We need the axle of a belt idler that also sets the belt's tension, shifting the idler by at least 1 mm in all. The idler's inner sleeve is 13 mm long, 12 bore and 14 outside, and stands on the floor of an arm link. From that floor rises a post, 6.96 mm thick and 7 high, with an M3 thread down its middle, and a lid closes the room 16.2 mm above the floor. The belt presses the idler sideways with up to about 210 N. It must be set and locked from above with the lid off, in a pocket 24 mm across, and then stay put in clean, dry air. Each robot has two, so 600 a year.

Turning an off-centre axle about the post moves the idler with no slots or slides. The hole for the post lies 0.75 mm off the axle's centre, so half a turn shifts the idler by 1.5 mm.

The axle is 11.98 mm thick, to fit the sleeve. Its socket, 7 mm wide and 7.3 deep, fits over the post and leaves at least 1.7 mm of wall on the thin side. The post takes the belt's 210 N and the screw only clamps.

A head 15 mm across, with flats 13 mm apart for a spanner, bears on the sleeve. The axle's lower end stops 0.2 mm above the floor, so the M3 screw clamps head, sleeve and floor together and locks the setting. Its head is countersunk, and the whole ends 15.2 mm up, 1 mm under the lid.

I turn it from stainless bar, then mill the flats and off-centre holes.

CAD program (CadQuery, mm):

```python
"""Outer eccentric."""

import cadquery as cq

CLEAR = {3: 3.4}
FLAT_HEAD = 2.24  # head of an ISO 10642 screw, in thread diameters
EDGE = 0.3  # broken edge and lead-in of turned pieces
OUTER_BELT_W = 10
D, BORE, SLEEVE = 20, 12, 14
LENGTH = OUTER_BELT_W + 3
THROW, FLATS = 0.75, 13  # of the eccentric
ECCENTRIC_HEAD, IDLER_POST_D, IDLER_POST_H = 2.2, 7, 7
BOTTOM = 0.2

top = LENGTH + ECCENTRIC_HEAD

head = (
    cq.Workplane("XY", origin=(0, 0, LENGTH))
    .circle((SLEEVE + 1) / 2)
    .extrude(ECCENTRIC_HEAD)
    .edges("%CIRCLE")
    .chamfer(EDGE)
)

axle = (
    cq.Workplane("XY", origin=(0, 0, BOTTOM))
    .circle((BORE - 0.02) / 2)
    .extrude(LENGTH - BOTTOM)
    .faces("<Z")
    .edges()
    .chamfer(EDGE)
    .union(head)
    .intersect(cq.Workplane("XY").box(D, FLATS, top, centered=(True, True, False)))
)

# For an ISO 10642 head, flush.
axle = axle.faces(">Z").workplane(origin=(THROW, 0, top)).cskHole(CLEAR[3], FLAT_HEAD * 3, 90)

axle = (
    axle.faces("<Z")
    .workplane(origin=(THROW, 0, BOTTOM))
    .hole(IDLER_POST_D, IDLER_POST_H + 0.5 - BOTTOM)
)

result = axle
```
